A robot's upper arm is two parallel plates, and the motor's lever pushes on a cross-piece between them. Please design that cross-piece.

The plates' inner faces are 46.6 mm apart. Each has two holes for M3 screws, 10.5 mm apart along the arm. Call the line midway between these holes the centre line, and its middle the origin. The lever's end face, 20 mm along the arm and 5 mm wide, lies 3 mm below the centre line, with its middle 6.1 mm to the left. It has two M3 threads, also 10.5 mm apart. A sheet cover passes 5.5 mm above the centre line.

At peak torque the lever pushes with 136 N. The piece also holds the plates square to each other. Dry indoor use; 300 a year.

Flat bar of 20 x 6 mm already has the right section: 20 mm matches the lever's end, and half of 6 mm puts the underside on its face. So I saw 6061 bar, mill the ends to 46.6 mm and tap two M3 threads in each, 8 mm deep.

The lever's screws enter from above. Only 2.5 mm remains below the cover, less than the 3 mm of an M3 cap head, so the two holes are countersunk and the heads lie flush. They sit 6.1 mm left of the middle, and 4.3 mm of solid metal remains between countersink and end thread.

As a beam on its ends the bar sees 136 x 29.4 x 17.2 / 46.6 = 1,480 N mm. Even if only the 6.6 mm of width outside the countersinks counted, that would be under 40 MPa.

The part in CadQuery (millimetres):

```python
"""Drive bar. The origin is its middle; y points up to the cover, z to the left."""

import cadquery as cq

PITCH = {2: 0.4, 2.5: 0.45, 3: 0.5, 4: 0.7, 5: 0.8, 6: 1}
CLEAR = {2: 2.2, 2.5: 2.7, 3: 3.4, 4: 4.5, 5: 5.5, 6: 6.6}
FLAT_HEAD = 6.72  # countersink for ISO 10642 M3
DRIVE_B = 6
DRIVE_LIP = 1.2
THIN_SHIM = 0.5
ROD_T = 6
CRANK_T = 5
FORE_Y = 18
FORE_BEARING_Y = FORE_Y - DRIVE_LIP
UPPER_Y = FORE_BEARING_Y + DRIVE_B + THIN_SHIM
DRIVE_GAP = DRIVE_LIP + THIN_SHIM
HUB_Y = FORE_Y - 2 * DRIVE_GAP - ROD_T
BAR_W, BAR_T, BAR_PITCH, BAR_TAP = 20, 6, 10.5, 8


def tapped(body, face, points, d, depth):
    """A blind thread, with its core hole three pitches deeper."""
    body = body.faces(face).workplane(origin=(0, 0, 0)).pushPoints(points).hole(d, depth)
    return (
        body.faces(face)
        .workplane(origin=(0, 0, 0))
        .pushPoints(points)
        .hole(d - PITCH[d], depth + 3 * PITCH[d])
    )


half = UPPER_Y

ends = [(s * BAR_PITCH / 2, 0) for s in (-1, 1)]
bar = cq.Workplane("XY").box(BAR_W, BAR_T, 2 * half)
bar = tapped(bar, ">Z", ends, 3, BAR_TAP)
bar = tapped(bar, "<Z", ends, 3, BAR_TAP)
bar = (
    bar.faces(">Y")
    .workplane(origin=(0, 0, HUB_Y - CRANK_T / 2))
    .pushPoints(ends)
    .cskHole(CLEAR[3], FLAT_HEAD, 90)
)

result = bar
```
